A hatch closes the service opening over the tail servo of an unmanned helicopter and should lie flush with the body.

Datum: x forward from the rotor axis, y left from the centre plane, z up from the ground.
- Opening in the 1.6 mm body skin: x -908 to -812, z 342.5 to 372, corner radius 6 mm. The skin there is nearly upright, at about y = 38, down to z 355; below that it curves in under the body, to about y = 30 at the opening's lower edge.
- Two fixed posts stand inside, at x -898 and -822, z 352. They end at y = 29 and have 1.8 mm pilot holes for 2.2 mm tapping screws.
- The posts belong to the frame, not the skin. Between -5 and +40 °C in shade, the skin moves up to 2.1 mm each way along x past them.
- The servo's linkage reaches y = 27, at z 365.
- No load but air and handling. Removed for service.
- 20 a year.

The skin moves and the posts do not, so the cover must belong to the posts and float in its opening. It is 2.5 mm short at each end, a little more than the 2.1 mm of movement, but only 0.5 mm short above and below.

The panel is 1.6 mm thick and repeats the body's curve, so it lies flush. Printing it in PA12 gives that curve and the inner posts in one piece.

Two 8 mm posts reach from the panel down to the fixed ones at y = 29. They hold the panel clear of the linkage at y = 27. Only the panel's lower edge curves in further, to about y = 24, and it lies 22 mm below that point of the linkage. The screw heads sit deep in 4.8 mm wells, on 3 mm of nylon, so the screws clamp post on post and do not bend the panel. The screw holes are 2.4 mm.

Paint matches it to the body.

The part in CadQuery (millimetres):

```python
"""Servo cover."""

import math
import cadquery as cq

CLEAR = {2: 2.4, 2.5: 2.9, 3: 3.4, 4: 4.5, 5: 5.5}  # clearance holes by screw size

WALL = 1.6
SKIN_ROWS = [
    (-1200, 344, (10, 345), (22, 350), (23, 368), (23, 380), (21, 402), (13, 405), (6, 406), 407),
    (-1100, 342, (13, 343), (27, 349), (28, 368), (28, 382), (26, 405), (16, 408), (8, 409), 410),
    (-1020, 340, (15, 341), (30, 348), (31, 368), (31, 384), (28, 409), (17, 413), (9, 414), 415),
    (-800, 335, (24, 337), (41, 346), (42, 374), (42, 394), (39, 426), (24, 439), (12, 441), 442),
    (-650, 331, (32, 334), (53, 346), (54, 384), (54, 408), (50, 442), (32, 459), (16, 462), 463),
    (-540, 313, (40, 316), (64, 344), (65, 392), (65, 420), (60, 456), (39, 472), (19, 475), 476),
]
SKIN_BLENDS = (26, 12, 16, 9, 26, 16, 18)  # how far each corner's blend runs along its two panels
SKIN_STATIONS = range(-1022, -701, 40)


def faired(xs, values, x):
    """The value at x on a fair curve through the rows, which never overshoots them."""
    k = max(i for i, row_x in enumerate(xs) if row_x <= x)

    def rate(i):
        return (values[i + 1] - values[i]) / (xs[i + 1] - xs[i])

    def slope(i):
        a, b = rate(i - 1), rate(i)
        return 2 * a * b / (a + b) if a * b > 0 else 0

    h = xs[k + 1] - xs[k]
    t = (x - xs[k]) / h
    return (
        (1 + 2 * t) * (1 - t) ** 2 * values[k]
        + t * (1 - t) ** 2 * h * slope(k)
        + t * t * (3 - 2 * t) * values[k + 1]
        + t * t * (t - 1) * h * slope(k + 1)
    )


def skin_corners(x):
    """Keel, then the start, corner and end of each blend, then roof, as y + iz."""
    xs = [r[0] for r in SKIN_ROWS]
    rows = [((0, r[1]), *r[2:-1], (0, r[-1])) for r in SKIN_ROWS]
    p = [complex(*(faired(xs, [r[i][j] for r in rows], x) for j in (0, 1))) for i in range(9)]

    def toward(a, b, reach):
        return a + (b - a) / abs(b - a) / math.hypot(1 / reach, 2.2 / abs(b - a))

    corners = [p[0]]
    for i, reach in enumerate(SKIN_BLENDS, 1):
        corners += [toward(p[i], p[i - 1], reach), p[i], toward(p[i], p[i + 1], reach)]
    return [*corners, p[8]]


def skin_edges(x, depth=0.0, seam=0.0):
    """The left half section at x, lying depth under the skin and ending at y = seam."""
    p, ahead = skin_corners(x), skin_corners(x + 0.01)
    out = []
    for i, q in enumerate(p):
        ways = [(b - a) / abs(b - a) * 1j for a, b in zip(p[max(i - 1, 0):i + 1], p[max(i, 1):i + 2])]
        n = sum(ways) / abs(sum(ways))
        lean = ((ahead[i] - q) * n.conjugate()).real / 0.01
        out.append(q + n * depth * math.hypot(1, lean) / (n * ways[0].conjugate()).real)
    for end, nxt in ((0, 1), (-1, -2)):
        out[end] += (out[nxt] - out[end]) * (seam - out[end].real) / (out[nxt] - out[end]).real
    v = [cq.Vector(x, q.real, q.imag) for q in out]
    edges = []
    for i in range(0, len(v) - 1, 3):
        edges.append(cq.Edge.makeLine(v[i], v[i + 1]))
        if i + 3 < len(v):
            edges.append(cq.Edge.makeBezier(v[i + 1:i + 4]))
    return edges


def skin(depth, seam=-2.0):
    """The left half of the body as a solid, depth under the skin."""
    wires = []
    for x in SKIN_STATIONS:
        edges = skin_edges(x, depth, seam)
        closing = cq.Edge.makeLine(edges[-1].endPoint(), edges[0].startPoint())
        wires.append(cq.Wire.assembleEdges([*edges, closing]))
    return cq.Workplane(obj=cq.Solid.makeLoft(wires))


def skin_layer(outer, inner, seam=0.0):
    """What lies between two depths under the left half of the skin."""
    wires = []
    for x in SKIN_STATIONS:
        a, b = skin_edges(x, outer, seam), skin_edges(x, inner, seam)
        roof = cq.Edge.makeLine(a[-1].endPoint(), b[-1].endPoint())
        keel = cq.Edge.makeLine(b[0].startPoint(), a[0].startPoint())
        wires.append(cq.Wire.assembleEdges([*a, roof, *b[::-1], keel]))
    return cq.Workplane(obj=cq.Solid.makeLoft(wires))


SERVO_WINDOW, SERVO_COVER_SCREWS, COVER_POST_Y = (-908, -812, 342.5, 372), [(-898, 352), (-822, 352)], 29  # over the tail servo on the left
RIB_SLIDE = 2


def servo_prism(inset=0.0, slide=0.0):
    x0, x1, z0, z1 = SERVO_WINDOW
    return (
        cq.Workplane("XZ", origin=((x0 + x1) / 2, 20, (z0 + z1) / 2))
        .rect(x1 - x0 - 2 * (inset + slide), z1 - z0 - 2 * inset)
        .extrude(-40)
        .edges("|Y")
        .fillet(6 - inset)
    )


def screw_rods(y, d, length):
    """A rod toward +Y on each cover screw."""
    return (
        cq.Workplane("XZ", origin=(0, y, 0))
        .pushPoints(SERVO_COVER_SCREWS)
        .circle(d / 2)
        .extrude(-length)
    )


def make_servo_cover():
    panel, inside = skin_layer(0, WALL), skin(WALL - 0.5)
    return (
        panel.intersect(servo_prism(0.5, RIB_SLIDE))
        .union(inside.intersect(screw_rods(COVER_POST_Y, 8, 15)))
        .cut(screw_rods(20, CLEAR[2], 30))
        .cut(screw_rods(COVER_POST_Y + 3, 4.8, 10))
    )


result = make_servo_cover()
```
